The control glove for a patient's healthy hand has a thumb stall with an open tip, and this part is the larger, black half of its upper side. Measure from the middle of the open tip, in the plane of the stall's underside, with y toward the thumb's root. The other half, in grey cloth, meets this one along a straight seam at x = −7. Under the first 26 mm lies a lining 41 mm wide and 1.5 mm thick. From y = 25 on, the edge is sewn to an upright strip, whose outer face runs at x = 22 and turns round the thumb hole with a 21 mm radius, to end at y = 66. The cloth only has to follow the thumb. Plan for 30,000 a year.

The stall must arch over the thumb and close round its root, while its edge stays flat enough to sew to lining and strip. Flat cloth would pucker at the round end. I stretch 1.5 mm cloth over a pad of the whole stall, then trim it at the seam.

The stall's outline follows the strip: 44 mm wide and 66 mm long, with 21 mm corners at the root. Trimmed at x = −7, this half is 29 mm wide.

It is 9.5 mm deep outside. Its upper edge is rounded by 8 mm, so the side turns into the top without a fold. Inside, the full stall is 44 − 2 × 1.5 = 41 mm wide, which is the lining's width.

There is no hem. The side wall ends in a plain edge that stands on the strip, and the tip end is left open.

The model, in CadQuery:

```python
"""Stall back."""

import cadquery as cq

LINING = 1.5  # thickness of the stall's cloth
STALL_W = 44
STALL_L = 66
STALL_D = 9.5
STALL_SEAM = -7
STALL_R = 21


def pad(width, length, depth, corner, edge, behind, inset=0):
    """The form over which a pocket is stretched: closed at y = length, and running on behind y = 0."""
    return (
        cq.Workplane("XY", origin=(0, (length - behind) / 2, 0))
        .box(width - 2 * inset, length + behind - 2 * inset, depth - inset, centered=(True, True, False))
        .edges("|Z")
        .fillet(corner - inset)
        .faces(">Z")
        .edges()
        .fillet(edge - inset)
    )


def pocket(form):
    """Cloth stretched over a pad, open at y = 0."""
    width, length, depth = form[:3]
    front = cq.Workplane("XY").box(2 * width, 2 * length, 4 * depth, centered=(True, False, True))
    return pad(*form).cut(pad(*form, LINING)).intersect(front)


STALL = (STALL_W, STALL_L, STALL_D, STALL_R, 8, STALL_W)

keep = (
    cq.Workplane("XY", origin=(STALL_SEAM, 0, 0))
    .box(STALL_W, 4 * STALL_L, 4 * STALL_D, centered=(False, True, True))
)

result = pocket(STALL).intersect(keep)
```
